- The piece closes round the end of a thin laminate tube, so that the end can't split where a metal plug inside it carries the joint's load.
- Tube: an octagon 25 wide and 38 high, 7.5 mm chamfers, corners rounded to 3 mm, wall 1.5 mm.
- Datum: the tube's end face. The plug has a flange 1 mm thick lying against that face, 23.4 x 36.4 mm and of the same octagonal form.
- The joint's shell begins 1.1 mm beyond the tube's end.
- Some of these sit between two plates, 22 mm above and below the tube's axis.
- Load: up to 28 N m of bending passes from the plug into the tube in a hard landing.
- It has to stop at the right depth by itself during assembly.
- 1,800 a year.

A ring bonded over the tube's end holds the wall from outside while the plug pries from within. It is milled from 6061-T6, which is stiff against the laminate and bonds well with epoxy.

The bore leaves 0.1 mm a side for the glue and covers 11 mm of tube. A lip 1 mm thick at the closed end stops on the tube's face and sets the depth without a gauge. The lip's opening is 23.6 x 36.6 mm, so it surrounds the plug's flange with 0.1 mm to spare, and both finish flush.

Outside, the ring is 28.5 x 41.5 mm. It keeps 1.25 mm from each plate, with 1.65 mm of metal round the bore. A 0.3 mm chamfer in the mouth leads the tube in. The tightest inside corners have a radius of 2.3 mm, so a 4 mm cutter reaches them.

The part in CadQuery (millimetres):

```python
"""Fork collar. The lip's outer face lies on x = 0; the tube's end face lies on x = 1, and the tube runs on towards +X."""

import math
import cadquery as cq

TUBE_W, TUBE_H, TUBE_CHAMFER, TUBE_R = 25, 38, 7.5, 3
BOND = 0.1  # epoxy line a side
COLLAR_L, COLLAR_WALL, COLLAR_R = 12, 1.75, 1.5
LIP = 1
LIP_W = 0.7
COLLAR_LEAD_IN = 0.3


def octagon(grow, length, radius=None, start=0):
    """A bar of the tube's section, grown all round."""
    return (
        cq.Workplane("YZ")
        .workplane(offset=start)
        .rect(TUBE_W + 2 * grow, TUBE_H + 2 * grow)
        .extrude(length)
        .edges("|X")
        .chamfer(TUBE_CHAMFER + grow * (2 - math.sqrt(2)))
        .edges("|X")
        .fillet(radius or TUBE_R + grow)
    )


length = COLLAR_L

ring = (
    octagon(COLLAR_WALL, length, COLLAR_R)
    .faces("<X")
    .edges()
    .chamfer(COLLAR_LEAD_IN)
    .cut(octagon(-LIP_W, length))
    .cut(octagon(BOND, length, start=LIP))
)
mouth = ring.faces(">X").val().innerWires()[0]
ring = ring.newObject(mouth.Edges()).chamfer(COLLAR_LEAD_IN)

result = ring
```
